Cooling air for a server drive enters through the handle of its tray, and this part is the handle's face. It sits between two cast plates, 23.3 mm apart at the front and closing by 1° a side. From the tray's centreline (x right, y rearward from the rear of its front channel), the face is at y = -20 and runs from x = -25.5 to 45.7; the left end slants at 30°. At the left it meets a cast lip, y = -13.8 to -12, with countersunk 1.8 mm holes at x = -18.2, 8.6 mm above and below the middle. At the right a cast bar at y = -14.4 has an M1.6 thread at x = 38.6. A latch hook enters behind the left end. The shut handle must line up with a channel 23.1 mm high inside, open at y = -11. Air: 0.6 l/s below 1.5 m/s. Hands pull with 30 N. Quantity: 200,000 a year.

Air decides the middle and fastening the ends. Three windows, parted by two slim bars, narrow toward the rear to 39.6 x 16.4 mm less 2 mm a bar. That is 5.8 cm², and 0.6 l/s passes at 1.0 m/s.

The body is moulded in PC-ABS V-0. Both ends are cored from behind, which brings most of their walls to 1.5 to 2 mm and gives the latch hook its room. The strips above and below the windows are cored from behind too: solid, they would be 3.0 to 3.2 mm thick, cool late, sink and could bow the face. Between x = -13.8 and 28.8, all that lies behind y = -18 and more than about 10 mm above or below the middle is left out, save two 1 mm ribs at each nose, which run back from the face and form the nose. That leaves walls of 1.4 to 2 mm; only the windows' four corners stay 3 mm thick, over up to 4 mm, and a little more at the left two, where the pegs' bosses join them. A 30 N pull at mid-length, shared by both strips over the 57 mm from pegs to screw, bends their 1.6 x 8.2 mm walls to 12 MPa; PC-ABS yields at about 50. The right tip would be 3 mm thick if solid, so there the core runs on to the right, 1.5 mm behind the slanted corner of the face, and out through the tip's rear side.

Two 1.6 mm pegs go through the lip and are staked flush into its countersinks. They place the body. The M1.6 screw at the other end passes through a slot, so it clamps without fighting the pegs. Its head lies in a bore in a square recessed pad.

Two noses, above and below the windows, reach 1.5 mm into the channel, with 0.2 mm of play to each flange, and level the handle as it shuts.

The model, in CadQuery:

```python
"""Lever body."""

import math
import cadquery as cq

CHANNEL_H = 12.35
SHEET = 0.8
CORNER = 0.5
DRAFT, PLAY = 1, 0.2
DRIVE_ROOM = 102
SEAT_H = 0.5
INSIDE = DRIVE_ROOM / 2 + SEAT_H  # half the width between the rails
FOOT_H = CHANNEL_H - SHEET
RIVET_D = 1.6
RIVET_SINK = 2.8
EAR_FRONT = -12
FACE = -20
BEZEL_H = 13.4
SLANT = 30
LIP_FRONT = -13.8
LIP_BACK = -12
PIVOT_X = 45.2
PIVOT_Y = -8.3
OPEN = 50
LEVER_LEFT, PLATE_T, STOP_PAD = -25.5, 1.9, (-9, -5)
LEVER_RIGHT, HEEL = 45.7, (49.1, -17)
BAR_LEFT, LIP_RIGHT = 30.8, -15.5
WINDOW_LEFT, WINDOW_RIGHT, WINDOW_H, WINDOW_SLOPE, BODY_BACK, BODY_WALL = -16.8, 31.8, 8.5, 4.5, -11.8, 1.5
MULLIONS, MULLION_FRONT = (2.4, 15.4), -16
BEVEL_H, BEVEL_D = 1.6, 0.6  # along the body's face, beside each plate
PAD_X, PAD, PAD_SEAT, PAD_BORE = 38.6, 10.4, -16.5, 3.8
BODY_PEGS, NOSE_END = [(-18.2, -8.6), (-18.2, 8.6)], -9.5
STRIP_FLOOR, NOSE_RIBS = -18, (-8.4, -5.6)  # the bevel thins the face in front of the strips' cores


def shut(x, y):
    """Where a point of the open lever lies when the lever is shut."""
    c, s = math.cos(math.radians(OPEN)), math.sin(math.radians(OPEN))
    dx, dy = x - PIVOT_X, y - PIVOT_Y
    return PIVOT_X + dx * c + dy * s, PIVOT_Y - dx * s + dy * c


def slant(x, y):
    """The point at depth y on the slanted seam that starts at x on the face."""
    return x + (y - FACE) * math.tan(math.radians(SLANT)), y


def across(y, x=0):
    """The plane at depth y, seen from the front."""
    return cq.Workplane("XZ", origin=(x, y, 0))


def panel(y, x0, x1, half_h, radius=0):
    """A rectangle from x0 to x1 at depth y, for a loft on the XZ plane."""
    sketch = cq.Sketch().rect(x1 - x0, 2 * half_h)
    if radius:
        sketch = sketch.vertices().fillet(radius).reset()
    return sketch.moved(cq.Location(cq.Vector((x0 + x1) / 2, 0, -y)))


def hollow(front, back):
    """The ruled solid between two panels."""
    return cq.Workplane("XZ").placeSketch(front, back).loft(ruled=True)


def peg(length):
    """A peg along y, as staked flush into its countersink."""
    return (
        cq.Workplane("XY")
        .polyline([(0, 0), (RIVET_D / 2, 0), (RIVET_D / 2, length - (RIVET_SINK - RIVET_D) / 2), (RIVET_SINK / 2, length), (0, length)])
        .close()
        .revolve(360, (0, 0, 0), (0, 1, 0))
    )


SHOULDER_BAR, SHOULDER_OUT = (shut(x, EAR_FRONT) for x in (PIVOT_X + 4.8, INSIDE + SHEET))
BAR_FRONT = SHOULDER_BAR[1]
BODY_CHAMFER = [(LEVER_RIGHT - 1, FACE), (HEEL[0] - 1.1, HEEL[1] - 0.9)]
PLATE_Z = BEZEL_H - PLATE_T


def wedge(y, z0, z1):
    """A slab that starts at depth y and thins toward the rear by the draft."""
    inset = -y * math.tan(math.radians(DRAFT))
    return (
        cq.Workplane("YZ", origin=(-2 * INSIDE, 0, 0))
        .polyline([(y, z0), (0, z0 + inset), (0, z1 - inset), (y, z1)])
        .close()
        .extrude(4 * INSIDE)
    )


seat, floor, room = BAR_FRONT, FACE + BODY_WALL, PLATE_Z - BODY_WALL
left, right = WINDOW_LEFT - BODY_WALL, WINDOW_RIGHT + BODY_WALL

body = (
    cq.Workplane("XY", origin=(0, 0, -BEZEL_H))
    .polyline([
        slant(LEVER_LEFT, FACE + BEVEL_D), (LEVER_LEFT + BEVEL_D, FACE), *BODY_CHAMFER, (HEEL[0] - 1.1, HEEL[1]),
        (SHOULDER_OUT[0], SHOULDER_OUT[1] - 0.4), (SHOULDER_BAR[0] - 0.4, seat),
        (BAR_LEFT - PLAY, seat), (right - WINDOW_SLOPE, BODY_BACK), (left + WINDOW_SLOPE, BODY_BACK),
        (LIP_RIGHT + PLAY, LIP_FRONT), slant(LEVER_LEFT, LIP_FRONT),
    ])
    .close()
    .extrude(2 * BEZEL_H)
    .intersect(wedge(FACE, -PLATE_Z - 0.05, PLATE_Z + 0.05))
)

bevel = (
    cq.Workplane("YZ", origin=(-INSIDE, 0, 0))
    .polyline([(FACE, PLATE_Z - BEVEL_H), (FACE + BEVEL_D, PLATE_Z), (FACE + BEVEL_D, BEZEL_H), (FACE, BEZEL_H)])
    .close()
    .extrude(2 * INSIDE)
)
body = body.cut(bevel).cut(bevel.mirror("XY"))

# chamfers that clear the fillets of the frame's bar
body = body.cut(
    cq.Workplane("YZ", origin=(BAR_LEFT - PLAY, 0, 0))
    .pushPoints([(seat, PLATE_Z), (seat, -PLATE_Z)])
    .polygon(4, 2 * 0.4)
    .extrude(SHOULDER_BAR[0] - BAR_LEFT + PLAY)
)

body = body.cut(hollow(
    panel(FACE, WINDOW_LEFT, WINDOW_RIGHT, WINDOW_H),
    panel(BODY_BACK, WINDOW_LEFT + WINDOW_SLOPE, WINDOW_RIGHT - WINDOW_SLOPE, WINDOW_H - 0.3),
))
for x in MULLIONS:
    body = body.union(
        cq.Workplane("XY", origin=(0, 0, -WINDOW_H))
        .polyline([(x - 0.7, MULLION_FRONT), (x + 0.7, MULLION_FRONT), (x + 1, BODY_BACK), (x - 1, BODY_BACK)])
        .close()
        .extrude(2 * WINDOW_H)
        .edges("|Z and <Y")
        .fillet(0.4)
    )

# the strips above and below the windows are cored from behind
body = body.cut(hollow(
    panel(STRIP_FLOOR, left + WINDOW_SLOPE, right - WINDOW_SLOPE, BEZEL_H),
    panel(BODY_BACK + PLAY, left + WINDOW_SLOPE - PLAY, right - WINDOW_SLOPE + PLAY, BEZEL_H),
).cut(wedge(FACE, -room, room)))

# two noses enter between the flanges and level the shut lever; each is the end of two ribs that run back from the face
nose = (
    cq.Workplane("YZ", origin=(STOP_PAD[0], 0, 0))
    .polyline([
        (floor, WINDOW_H + 1), (BODY_BACK, WINDOW_H + 1), (NOSE_END, WINDOW_H + 1.1), (NOSE_END, FOOT_H - 1),
        (NOSE_END - 1.2, FOOT_H - PLAY), (BODY_BACK, FOOT_H - 0.17), (floor, PLATE_Z),
    ])
    .close()
    .extrude(STOP_PAD[1] - STOP_PAD[0])
)
for x in NOSE_RIBS:
    rib = (
        cq.Workplane("XY")
        .polyline([(x - 0.55, FACE), (x + 0.55, FACE), (x + 0.35, 0), (x - 0.35, 0)])
        .close()
        .extrude(BEZEL_H)
        .intersect(nose)
    )
    body = body.union(rib).union(rib.mirror("XY"))

# both ends are cored from behind; the hook enters the left one
body = body.cut(hollow(
    panel(floor, LEVER_LEFT, left + 0.6, room - 0.2, CORNER),
    panel(LIP_FRONT, LEVER_LEFT, LIP_RIGHT - PLAY, room, CORNER),
))
# the right one runs out through the tip's rear side, a wall's thickness behind the slanted corner of the face
(x0, y0), (x1, y1) = BODY_CHAMFER
slope = (y1 - y0) / (x1 - x0)
y0 += BODY_WALL * math.hypot(1, slope)
tip_wall = (
    cq.Workplane("XY", origin=(0, 0, -BEZEL_H))
    .polyline([(x0 - 2, y0 - 2 * slope), (x0 + 6, y0 + 6 * slope), (x0 + 6, y0 - 2 * slope)])
    .close()
    .extrude(2 * BEZEL_H)
)
body = body.cut(hollow(
    panel(floor, right - 0.6, HEEL[0], room - 0.2, CORNER),
    panel(seat, BAR_LEFT + PLAY, HEEL[0], room, CORNER),
).cut(tip_wall))
for places, d, y in (BODY_PEGS, 3, LIP_FRONT), ([(PAD_X, 0)], 5.8, seat):
    body = body.union(across(y).pushPoints(places).circle(d / 2).extrude(y - floor, taper=-DRAFT))
for x, z in BODY_PEGS:
    body = body.union(peg(LIP_BACK - LIP_FRONT).translate((x, LIP_FRONT, z)))

body = body.cut(across(FACE, PAD_X).rect(PAD, PAD).extrude(-0.3).edges("|Y").fillet(1))
body = body.cut(
    cq.Workplane("ZX", origin=(PAD_X, FACE, 0))
    .circle(PAD_BORE / 2)
    .extrude(PAD_SEAT - FACE, taper=DRAFT)
)
# a slot, since the pegs place the body
body = body.cut(across(PAD_SEAT, PAD_X).slot2D(2.3, 1.8).extrude(PAD_SEAT - seat))

result = body
```
